Inside a hand desoldering pump, a spring throws this piston back to draw in air and molten solder. Distances are from the face that the spring pushes on, forwards positive.

- Barrel: 16.5 mm anodised bore, greased.
- Seal: standard O-ring, 13.5 mm bore, 1.5 mm cord, low drag.
- Spring: 14 mm outside, 12 mm inside, 9.5 to 22.6 N, to be kept central.
- Rod: its 5 mm shoulder bears at −5.5 mm. An M4 stud reaches 9.5 mm forwards from there and must not work loose.
- Rubber buffer on the rod, up to 11.2 mm across, meets the rear face at every shot.
- Cleaning pin: 1.6 mm wire with a knurled end, pointing forwards on the axis. Its root must rest at 9.5 mm and its tip is at 47 mm. It may meet 100 N from a frozen plug.
- Nothing but the pin may reach beyond 25 mm.

Make 30,000 a year.

Acetal slides on a greased anodised bore without scoring it, and it is light. It also closes a little behind the tap, so it grips the rod's M4 stud like a lock nut. The piston is turned from bar, because a mould would leave a parting line across the seal's groove. Lands, groove and pin seat are cut in one chucking.

The body is 16.3 mm across, 0.1 mm clear all round. The groove's floor is 13.86 mm, which leaves 1.32 mm for the 1.5 mm cord: 12% squeeze, for low drag. The groove is 2.2 mm wide, so the ring fills about 60% of it.

An 11 mm pilot, 6.5 mm long with a chamfered front, centres the spring. From it a 5 mm boss runs on to 17.5 mm. It holds the pin over 8 mm, in a hole drilled 1/16 inch for a press fit, and leaves 29.5 mm of pin free. A flat-ended drill finishes the hole's floor, so that the pin's root rests at 9.5 mm. Over 2 mm of solid acetal separates this hole from the rod's.

The part in FreeCAD (millimetres):

```python
"""Piston. z = 0 is the face that the main spring bears on; z runs backwards, toward the rod, against the brief's distances."""

from math import radians, tan

import FreeCAD as App
import Part
from FreeCAD import Vector

POINT = 118  # twist drills
BORE_D = 16.5  # the barrel's bore
PISTON_THREAD_D = 4
PISTON_THREAD_P = 0.7
PISTON_D, PISTON_L = BORE_D - 0.2, 5.5
GROOVE_W, RING_SQUEEZE = 2.2, 0.12
PILOT_D, PILOT_L = 11, 6.5  # guides the main spring
BOSS_D, BOSS_L = 5, 11
PISTON_CHAMFER, PILOT_CHAMFER, PISTON_R = 0.3, 1, 0.5
ROD_TAP_DEPTH, ROD_HOLE_DEPTH = 10.6, 11.7
PIN_HOLE_D, PIN_HOLE_DEPTH = 25.4 / 16, 8  # 1/16 inch drill; the pin is pressed in down to the floor
PISTON_RING = (13.5, 1.5)  # soft, so that it drags only about 3 N
GROOVE_D = BORE_D - 2 * PISTON_RING[1] * (1 - RING_SQUEEZE)


def point_length(d):
    return d / 2 / tan(radians(POINT / 2))


def drilled(d, depth):
    """A drilled hole that goes down from z = 0 and ends in the drill's point."""
    point = point_length(d)
    hole = Part.makeCylinder(d / 2, depth, Vector(0, 0, -depth))
    return hole.fuse(Part.makeCone(0, d / 2, point, Vector(0, 0, -depth - point)))


def rim(part, d, z):
    """The round edge of diameter d at height z."""
    circles = [e for e in part.Edges if isinstance(e.Curve, Part.Circle)]
    return [e for e in circles if abs(2 * e.Curve.Radius - d) < 0.01 and abs(e.Curve.Center.z - z) < 0.01]


front = -PILOT_L - BOSS_L
piston = Part.makeCylinder(PISTON_D / 2, PISTON_L)
piston = piston.fuse(Part.makeCylinder(PILOT_D / 2, PILOT_L, Vector(0, 0, -PILOT_L)))
piston = piston.fuse(Part.makeCylinder(BOSS_D / 2, BOSS_L, Vector(0, 0, front)))

groove_pos = Vector(0, 0, (PISTON_L - GROOVE_W) / 2)
groove = Part.makeCylinder(PISTON_D, GROOVE_W, groove_pos).cut(
    Part.makeCylinder(GROOVE_D / 2, GROOVE_W, groove_pos)
)
piston = piston.cut(groove)

piston = piston.makeChamfer(
    PISTON_CHAMFER, rim(piston, PISTON_D, 0) + rim(piston, PISTON_D, PISTON_L) + rim(piston, BOSS_D, front)
)
piston = piston.makeChamfer(PILOT_CHAMFER, rim(piston, PILOT_D, -PILOT_L))
piston = piston.makeFillet(PISTON_R, rim(piston, BOSS_D, -PILOT_L) + rim(piston, PILOT_D, 0))

rod_hole = drilled(PISTON_THREAD_D - PISTON_THREAD_P, ROD_HOLE_DEPTH).translated(Vector(0, 0, PISTON_L))
rod_thread = Part.makeCylinder(PISTON_THREAD_D / 2, ROD_TAP_DEPTH, Vector(0, 0, PISTON_L - ROD_TAP_DEPTH))
pin_hole = Part.makeCylinder(PIN_HOLE_D / 2, PIN_HOLE_DEPTH, Vector(0, 0, front))

result = piston.cut(rod_hole).cut(rod_thread).cut(pin_hole)
Part.show(result)
```
